An air cylinder's carriage rides on two 7 mm plastic rods lying in tracks on the barrel. Design the side piece that passes load from the carriage to one rod and lets a fitter reset the height by at least 0.6 mm either way as the rod wears.

From the cylinder's axis, the rod's centre is 14.5 mm out and 27.05 mm up, and the barrel's top is at 26 mm. The carriage's side wall is 12 mm out and ends 49.5 mm up. Four 6.35 mm bolts cross it at 43 mm height, 15 and 45 mm either side of the middle, each pulling 3.9 kN. Covers stand 152 mm apart at the ends, and a tilting plate passes 58.5 mm up. The worst load on one rod is 1,270 N. The yearly number is 2,000.

The section is the same from end to end, so it is an extrusion in 6063-T6, sawn and faced to 151.8 mm. Apart from that, only the bolt slots are milled.

Height is set by friction. The slots are 6.6 mm wide and 7.8 mm high, which gives the bolts 0.7 mm either way. Four bolts at 3.9 kN and a friction of 0.15 hold 2.3 kN, nearly twice the 1,270 N. Pins or shims would be surer but would fix the height in steps.

A 2 mm wall lies on the carriage and ends in a round wing over the rod. The rod sits 1.5 mm outside the wall's middle, so the wall bends to 1,270 x 1.5/(151.8 x 2²/6) = 19 MPa. The seat has a 3.6 mm radius, and the rod bears at its top with a little room to follow the track sideways. A lip covers the carriage wall's upper edge, 1 mm above it, so that it stays clear through the adjustment.

The part in build123d (millimetres):

```python
"""Cheek."""

from build123d import *

CAP = 72
TRACK_X, TRACK_Z, TRACK_R = 14.5, 27.3, 3.75
YOKE_L, YOKE_W, YOKE_TOP, YOKE_FOOT = 152, 28, 55, 26.7  # width and top are those of the cheeks
BRACKET_W, BRACKET_TOP = 24, 49.5  # the channel between the cheeks
BOLT_Z, BOLT_PITCH, BOLT_HOLE = 43, 30, 6.6
BOLT_YS = [(k - 1.5) * BOLT_PITCH for k in range(4)]
DIE_R = 0.5  # corners of the extruded sections
CHEEK_L, CHEEK_SLOT, WING_R = YOKE_L - 0.2, 1.2, 5.6
CHEEK_LIP_X, CHEEK_LIP_Z = 10.2, BRACKET_TOP + 1  # covers the yoke's wall
ROD_D = 7
ROD_SEAT_R = 3.6
ROD_Z = TRACK_Z - TRACK_R + ROD_D / 2


def cheek_section():
    """The right-hand one, as it stands on the yoke: a wall with a lip, and a wing over the track."""
    with BuildSketch() as section:
        with Locations((TRACK_X, ROD_Z)):
            Circle(WING_R)
        with Locations((BRACKET_W / 2, YOKE_FOOT)):
            Rectangle((YOKE_W - BRACKET_W) / 2, YOKE_TOP - YOKE_FOOT, align=Align.MIN)
            Rectangle(CAP, CAP, align=Align.MIN, mode=Mode.INTERSECT)
        with Locations((CHEEK_LIP_X, CHEEK_LIP_Z)):
            Rectangle(YOKE_W / 2 - CHEEK_LIP_X, YOKE_TOP - CHEEK_LIP_Z, align=Align.MIN)
        # the rod bears at the top of its seat, and has room to follow the track sideways
        with Locations((TRACK_X, ROD_Z + ROD_D / 2 - ROD_SEAT_R)):
            Circle(ROD_SEAT_R, mode=Mode.SUBTRACT)
        seat_edge = section.vertices().filter_by(lambda v: abs(v.X - BRACKET_W / 2) < 0.01).sort_by(Axis.Y)[0]
        fillet([*section.vertices().group_by(Axis.Y)[-1], seat_edge], DIE_R)
    return section.sketch


with BuildPart() as cheek:
    extrude(Plane.XZ * cheek_section(), CHEEK_L / 2, both=True)
    with BuildSketch(Plane.YZ):
        with Locations(*[(y, BOLT_Z) for y in BOLT_YS]):
            SlotCenterToCenter(CHEEK_SLOT, BOLT_HOLE, rotation=90)
    extrude(amount=YOKE_W, mode=Mode.SUBTRACT)

result = cheek.part
```
